This arm joins a robot's left drive wheel to its front caster and carries the body on a pivot between them. Datums: x forward from the wheel axis, heights from the floor, y outward from the gearmotor's mounting face.

1. Gearmotor, inboard: axis 90 mm high, 72 mm spigot, four M8 on a 100 mm circle, the first 53° above forward. The wheel starts at y = 22.
2. Pivot: x = 155, 95 mm high; 20 mm pin in two lined bushes, 23 mm outside with 1.5 mm flanges, between cheeks at y = −1.75 and 33.75.
3. Caster: swivel at x = 310, y = −60; plate 90 mm square, top 88 mm high, four M8 at ±36 mm.
4. Buffers, 30 mm across with tops 65 mm high, at x = −122 and 350, y = 9, must stop it at 2.7° either way. The deck is 55 mm high, and open from x = −90 to 90 round the wheel and the motor's seat.
5. Load: 3.5 kN down at the pivot, shared equally by wheel and caster.
6. 2,000 a year.

Flange, pivot hub and caster pad lie in different planes, which suits a sand casting. I use ductile iron because aluminium would twist about 2.4 times as far under the offset caster.

The web is 14 mm thick and about 60 mm high. Just ahead of the pivot hub, 1,750 N at 130 mm makes 27 MPa in bending. The caster stands 69 mm inboard of the web's middle, and that adds about (3 + 1.8 × 14 / 60) × 121,000 / (60 × 14²) = 35 MPa in torsion. Both are low for this iron.

The motor's seat is faced to 18 mm, which leaves 4 mm to the wheel. The hub is 32 mm long; with the bush flanges it fills 35 of the 35.5 mm between the cheeks. An upright rib stiffens the 18 mm caster pad. The undersides over the buffers lie at 79 and 75 mm, where they touch at 2.7°. The motor's seat and both bores are finished in one holding, so wheel and pivot stay parallel.

The model, in CadQuery:

```python
"""Left rocker."""

from math import radians, tan
import cadquery as cq

DECK_Z = 55
CAST_DRAFT = 1.5
WHEEL_R = 90
AXLE_Z = WHEEL_R
CLEAR = {3: 3.4, 4: 4.5, 5: 5.5, 6: 6.6, 8: 9, 12: 13.5}
STOCK = 3
BUSH_D = 23
PIVOT_X, PIVOT_Z, ROCKER_SWING = 155, 95, 2.7
ROCKER_Y, ROCKER_T, ROCKER_STEP, ROCKER_HUB_D, ROCKER_HUB_L = 260, 18, 2, 40, 32
ROCKER_PAD_L, ROCKER_PAD_T, ROCKER_SOLE, ROCKER_TOP = 94, 18, 66, 126
BUFFER_XS, BUFFER_D, BUFFER_H = (-122, 350), 30, 10
FRONT_CASTER_X = 310
CASTER_Y = 200
CASTER_H = 88
CASTER_FIX = 36
DRIVE_TILT = 8
DRIVE_BOX = 90
DRIVE_PILOT, DRIVE_PCD = 72, 100
FAR = 600


def slope(angle):
    return tan(radians(angle))


def outline(corners, radius):
    """A sketch through the corners, all rounded by radius."""
    return cq.Sketch().polygon([*corners, corners[0]]).vertices().fillet(radius)


def oblong(x0, x1, y0, y1, radius):
    return outline([(x0, y0), (x1, y0), (x1, y1), (x0, y1)], radius)


def stop_height(x):
    """The rocker's underside over a buffer, which it meets at the end of its swing."""
    return DECK_Z + BUFFER_H + (abs(x - PIVOT_X) + BUFFER_D / 2) * slope(ROCKER_SWING)


def rocker_casting():
    """The left rocker's body, outward along +y; its inner face is y = 0, and the mould parts at the web's inner side."""
    (tail, nose), part, pad_x = BUFFER_XS, ROCKER_STEP, FRONT_CASTER_X - ROCKER_PAD_L / 2
    pad_end = CASTER_Y - ROCKER_PAD_L / 2 - ROCKER_Y
    toe = stop_height(nose) - STOCK
    profile = [(tail - 16, stop_height(tail)), (tail + 30, stop_height(tail)), (-35, ROCKER_SOLE), (PIVOT_X + 15, ROCKER_SOLE), (pad_x, 76), (nose - 32, 76), (nose - 20, toe), (nose + 16, toe)]
    profile += [(nose + 16, 110), (FRONT_CASTER_X + 20, ROCKER_TOP + 3), (PIVOT_X - 30, ROCKER_TOP + 3), (-35, 116), (tail - 16, 98)]

    parting = cq.Workplane("XZ", origin=(0, part, 0))
    casting = parting.placeSketch(outline(profile, 5)).extrude(-(ROCKER_T - 2 * part), taper=CAST_DRAFT)

    # drive box and pivot hub, drafted both ways from the parting plane
    face = cq.Sketch().rect(DRIVE_BOX + 4, DRIVE_BOX + 4, angle=DRIVE_TILT).vertices().fillet(12)
    for height, hub in ((ROCKER_T, ROCKER_HUB_L), (0, 0)):
        casting = casting.union(
            cq.Workplane("XZ", origin=(0, part, AXLE_Z))
            .placeSketch(face)
            .extrude(part - height, taper=CAST_DRAFT)
        ).union(
            cq.Workplane("XZ", origin=(PIVOT_X, part, PIVOT_Z))
            .circle(ROCKER_HUB_D / 2 + 1)
            .extrude(part - hub, taper=CAST_DRAFT)
        )

    # caster pad and the rib on top of it
    pad = (
        cq.Workplane("XZ", origin=(0, part, 0))
        .placeSketch(oblong(pad_x, pad_x + ROCKER_PAD_L, CASTER_H - STOCK - 2.5, CASTER_H + ROCKER_PAD_T, 4))
        .extrude(part - pad_end, taper=1.2)
    )
    root = oblong(FRONT_CASTER_X - 7, FRONT_CASTER_X + 7, CASTER_H + 6, ROCKER_TOP, 2)
    tip = oblong(FRONT_CASTER_X - 4, FRONT_CASTER_X + 4, CASTER_H + 6, CASTER_H + ROCKER_PAD_T, 2)
    rib = (
        cq.Workplane("XZ", origin=(0, part, 0))
        .placeSketch(root, tip.moved(cq.Location(cq.Vector(0, 0, part - pad_end - 12))))
        .loft(ruled=True)
    )
    return casting.union(pad).union(rib)


def make_left_rocker():
    # machined faces: caster pad, nose and tail
    pad_face = cq.Workplane("XY", origin=(PIVOT_X + ROCKER_HUB_D, -FAR, 0)).box(FAR, FAR, CASTER_H, centered=False)
    nose_face = cq.Workplane("XY", origin=(FRONT_CASTER_X, 0, 0)).box(
        FAR, FAR, stop_height(BUFFER_XS[1]), centered=(False, True, False)
    )
    tail_face = cq.Workplane("XY", origin=(BUFFER_XS[0] - 15 - FAR, 0, 0)).box(
        FAR, FAR, FAR, centered=(False, True, False)
    )

    drive_holes = (
        cq.Workplane("XZ", origin=(0, 0, AXLE_Z))
        .circle(DRIVE_PILOT / 2)
        .polarArray(DRIVE_PCD / 2, 45 + DRIVE_TILT, 360, 4)
        .circle(CLEAR[8] / 2)
        .extrude(-ROCKER_T)
    )
    pivot_bore = cq.Workplane("XZ", origin=(PIVOT_X, 0, PIVOT_Z)).circle(BUSH_D / 2).extrude(-ROCKER_HUB_L)
    caster_holes = (
        cq.Workplane("XY", origin=(FRONT_CASTER_X, CASTER_Y - ROCKER_Y, CASTER_H))
        .rarray(2 * CASTER_FIX, 2 * CASTER_FIX, 2, 2)
        .circle(8 / 2)
        .extrude(ROCKER_TOP - CASTER_H)
    )

    return (
        rocker_casting()
        .cut(pad_face)
        .cut(nose_face)
        .cut(tail_face)
        .cut(drive_holes)
        .cut(pivot_bore)
        .cut(caster_holes)
        # lead-ins of the two bores at the inner face
        .edges("%CIRCLE")
        .filter(lambda e: abs(e.Center().y) < 0.01 and round(2 * e.radius(), 3) in (DRIVE_PILOT, BUSH_D))
        .chamfer(0.5)
    )


result = make_left_rocker()
```
